Front and side walls of a hopper for loose M3 screws. Datum: the middle of the front wall's outer face, on the floor plate; y points to the rear.

- Floor plate: M4 threads at x = ±95, y = 20 and 78.
- A drum 160 mm in diameter turns between the side walls, from y = 61 to 87, its axis 112 mm up. Sloping sheets and a back wall are welded in before it.
- A vibrating track, 9.5 mm wide, passes the front wall from 112 to 142 mm up, with screw heads 2.4 mm above it. It must touch nothing.
- Brush drive on the front wall, 182 mm up: a 12 mm bearing at x = 0, M4 threads at x = -40 and 20.
- Lid switch inside, top right: M3 screws at x = 51 (270 up) and x = 73 (259 up), its lead at x = 60 (262 up).
- Filling opening above: x = ±79. Height limit 275 mm; rear limit y = 100.
- 120 a year.

One sheet bent to a U gives all three walls without a seam where screws could catch. It is open at the rear for the drum. Stainless 304, 1.52 mm thick, resists rubbing screws without paint that could flake into them. It is laser cut, bent and passivated after welding.

- **Width:** 168 mm outside, 165 inside. The drum keeps 2.5 mm on each side, and the walls stand outside the filling opening, so no screw falls beside them.
- **Depth and height:** 92 mm, past the drum's rear face, and 274 mm, just under the limit.
- **Feet:** flanges turned out 18 mm at the bottom of the side walls, with four 4.5 mm holes. They are bent before the two corners.
- **Track window:** 11.5 mm wide, with 1 mm free at the sides and below. Above the track it leaves 3.5 mm for the 2.4 mm heads.
- **Brush drive:** a 13 mm hole clears the bearing. The drive's own plate locates it, and the wall only carries it.

CAD program (CadQuery, mm):

```python
"""Hopper shell."""

import cadquery as cq

BOTH = (-1, 1)
CLEAR = {3: 3.4, 4: 4.5, 5: 5.5, 6: 6.6, 8: 9.0}
SHEET = 1.52
STRIP = 3.04
PLATE = 7.94
BEND_R = 1.6
CASE_TOP = 306
CASE_BOTTOM = 20
FLOOR_TOP = CASE_BOTTOM + PLATE
TRACK_X = 190
TRACK_Z = 170
TRACK_H = 30
TRACK_GAP = 3.42
TRACK_SIDE = TRACK_GAP / 2 + STRIP
HOPPER_W = 168
HOPPER_D = 92
HOPPER_H = 274
HOPPER_SCREWS = [(s * (HOPPER_W / 2 + 11), y) for s in BOTH for y in (20, 78)]
BRUSH_Z = 210
BRUSH_PLATE_SCREWS = (-40, 20)
SWITCH_HOLES = [(-19.1, -7), (3.1, -17.3)]
SWITCH_LEAD = (-10, -15)
LID_SWITCH_X = 260


def holes(plane, d, points, depth):
    return cq.Workplane(plane).pushPoints(points).circle(d / 2).extrude(depth)


half = HOPPER_W / 2
lift = SHEET + BEND_R

walls = (
    cq.Workplane("XY", origin=(0, 0, lift))
    .moveTo(-half, HOPPER_D)
    .lineTo(-half, lift)
    .tangentArcPoint((lift, -lift))
    .lineTo(half - lift, 0)
    .tangentArcPoint((lift, lift))
    .lineTo(half, HOPPER_D)
    .lineTo(half - SHEET, HOPPER_D)
    .lineTo(half - SHEET, lift)
    .tangentArcPoint((-BEND_R, -BEND_R))
    .lineTo(lift - half, SHEET)
    .tangentArcPoint((-BEND_R, BEND_R))
    .lineTo(SHEET - half, HOPPER_D)
    .close()
    .extrude(HOPPER_H - lift)
)

flange = (
    cq.Workplane("XZ", origin=(0, 6, 0))
    .moveTo(half - SHEET, 8)
    .lineTo(half - SHEET, lift)
    .tangentArcPoint((lift, -lift))
    .lineTo(half + 18, 0)
    .lineTo(half + 18, SHEET)
    .lineTo(half + BEND_R, SHEET)
    .tangentArcPoint((-BEND_R, BEND_R))
    .lineTo(half, 8)
    .close()
    .extrude(-(HOPPER_D - 6))
)

track_bottom = TRACK_Z - TRACK_H - 1 - FLOOR_TOP
track_top = TRACK_Z + 3.5 - FLOOR_TOP
track_slot = cq.Workplane("XY", origin=(0, 0, track_bottom)).box(
    2 * (TRACK_SIDE + 1), SHEET, track_top - track_bottom, centered=(True, False, False)
)

switch_points = [
    (LID_SWITCH_X - TRACK_X + x, CASE_TOP - SHEET - FLOOR_TOP + z)
    for x, z in [*SWITCH_HOLES, SWITCH_LEAD]
]
brush_points = [(x, BRUSH_Z - FLOOR_TOP) for x in BRUSH_PLATE_SCREWS]

shell = (
    walls.union(flange)
    .union(flange.mirror("YZ"))
    .cut(holes("XY", CLEAR[4], HOPPER_SCREWS, SHEET))
    .cut(track_slot)
    .cut(holes("XZ", 13, [(0, BRUSH_Z - FLOOR_TOP)], -SHEET))
    .cut(holes("XZ", CLEAR[3], switch_points, -SHEET))
    .cut(holes("XZ", CLEAR[4], brush_points, -SHEET))
)

result = shell
```
